A drone's propeller has two blades, each swinging on an upright pin. The pins are fixed in a plate below the blades; this plate holds their upper ends.

- Datum: the rotor's axis. Pins: 7.98 mm in diameter, at x = ±28.5; they end 2.5 mm above this plate's underside, with a 0.5 mm chamfer.
- Each blade pulls outward with about 1.85 kN at full speed, shared equally by the two plates.
- Each pin has an M5 thread in its top for a button-head screw, 9.5 mm across, that keeps the plate down.
- Plastic washers, 18 mm across, bear against the underside round each pin.
- Four spacers at x = ±12, y = ±5.5 set the plate's height; M3 socket screws pass down through them into the motor.
- It spins at up to 3,800 rpm in spray mist, so mass and balance count.
- 2,000 a year.

Half of 1.85 kN, 925 N, runs through this plate from pin to pin. I mill it from 7075 flat bar, because pin holes, recesses and outline then come from one set-up and stay symmetrical about the axis.

It is 77 x 21 x 4 mm with round ends. The width covers the 18 mm washers. The weakest section is at the M3 screws, where holes and recesses leave 43 mm², so the stress is 22 MPa. Behind each pin hole 6 mm of metal remains.

Recesses of 10 x 1.5 mm take the button heads. They leave 2.5 mm of plate round the pin, whose chamfer takes 0.5 mm of that, so the pressure is 925 / (8 x 2) = 58 MPa, which is low for 7075. The M3 heads sit in recesses 2.5 mm deep and stand only slightly proud. The middle has a 9 mm hole. Bare 7075 pits in spray mist, so the milled plate is anodised 0.015 mm thick and sealed. The coat narrows a hole by up to 0.015 mm, which would take most of the pins' 0.02 mm of play, so I cut the pin holes that much larger first. The model's 8 mm is their size after anodising.

The model, in build123d:

```python
"""Clamp plate."""

from build123d import *

HEAD = (Align.CENTER, Align.CENTER, Align.MAX)
CLEAR = {3: 3.4, 4: 4.5, 5: 5.5}
HUB_L = 77
HUB_W = 21
CLAMP_PLATE_T = 4
HUB_EYE, PIVOT_RECESS, SCREW_RECESS = 9, (10, 1.5), (6.2, 2.5)
HUB_SCREWS = [(x, y) for x in (-12, 12) for y in (-5.5, 5.5)]
PIVOT_R = 28.5
PIVOT_D = 8  # the pin holes after anodising, 0.015 thick


def both_sides(half):
    return [*half, *[(-x, y) for x, y in reversed(half)]]


PIVOT_SPOTS = both_sides([(PIVOT_R, 0)])
HUB_RECESSES = [(PIVOT_SPOTS, PIVOT_RECESS), (HUB_SCREWS, SCREW_RECESS)]
thick = CLAMP_PLATE_T
eye = HUB_EYE
recesses = HUB_RECESSES

with BuildPart() as plate:
    with BuildSketch():
        SlotOverall(HUB_L, HUB_W)
        for spots, d in (([(0, 0)], eye), (HUB_SCREWS, CLEAR[3]), (PIVOT_SPOTS, PIVOT_D)):
            with Locations(*spots):
                Circle(d / 2, mode=Mode.SUBTRACT)
    extrude(amount=thick)
    for spots, (d, depth) in recesses:
        with Locations(*[(x, y, thick) for x, y in spots]):
            Cylinder(d / 2, depth, align=HEAD, mode=Mode.SUBTRACT)

result = plate.part
```
